Needed, 800 a year: the moving link of a needle guide in a syringe robot. A lead screw shifts it 76 mm up and down, and it takes the guide's socket along.

Datum is the needle's axis, seen from above. Three neighbours lie in a row at y = 20. The nut has an M10 × 1 male thread, 10 mm long, at x = -15. The socket has an M12 × 1 male thread, at x = 0. A fixed 6 mm bar stands at x = 17, with a plain bearing of 8.05 mm outside diameter and 20 mm length.

A Hall switch above the link senses a 4 × 2 mm disc magnet at (10, 15), which must lie flush with the link's top. In front, another moving piece comes up to y = 8.5. The screw's force is 20 N, 35 N at peak.

With nut, socket and bar in one row, a straight bar-shaped plate is enough. It is milled from 6061, and its three main bores are made in one set-up so that they stay parallel and the link doesn't bind on its bar. Aluminium also leaves the magnet's field to the switch.

The plate is 47 by 17 mm and 10 mm thick, which uses the nut's whole thread. Its front edge is at y = 11.5, so the neighbour passes with 3 mm to spare. The walls are 2.5 mm beside the socket's thread and 3 mm at both ends, with 4 mm between the two threads.

At peak the screw's offset gives 35 × 15 = 525 N mm of tilt. The 20 mm bearing takes that with about 26 N at each end. Its seat is 8.01 mm, for a press fit.

The magnet is glued in a pocket 4.1 mm across and 2 mm deep, so it ends flush. The pocket stays 1.4 mm inside the front edge.

The part in CadQuery (millimetres):

```python
"""Guide coupler."""

import cadquery as cq

BUSH_SEAT = 8.01
GUIDE_STUD = (0, 20)
COUPLER_T = 10
GUIDE_SCREW = (-15, 20)
STAY_BARS = [(17, -10), (17, 20)]
GUIDE_MAGNET = (10, 15)

lead = 0.4

result = (
    cq.Workplane("XY")
    .center((-23 + 24) / 2, GUIDE_STUD[1])
    .rect(23 + 24, 17)
    .extrude(COUPLER_T)
    .edges("|Z")
    .fillet(6)
    .faces(">Z")
    .workplane(origin=(0, 0, 0))
    .pushPoints([GUIDE_STUD])
    .hole(12)  # M12 x 1
    .pushPoints([GUIDE_SCREW])
    .hole(10)  # M10 x 1
    # A reamed or bored seat with its lead-in.
    .pushPoints([STAY_BARS[1]])
    .cskHole(BUSH_SEAT, BUSH_SEAT + 2 * lead, 90)
    .pushPoints([GUIDE_MAGNET])
    .hole(4.1, 2)
)
```
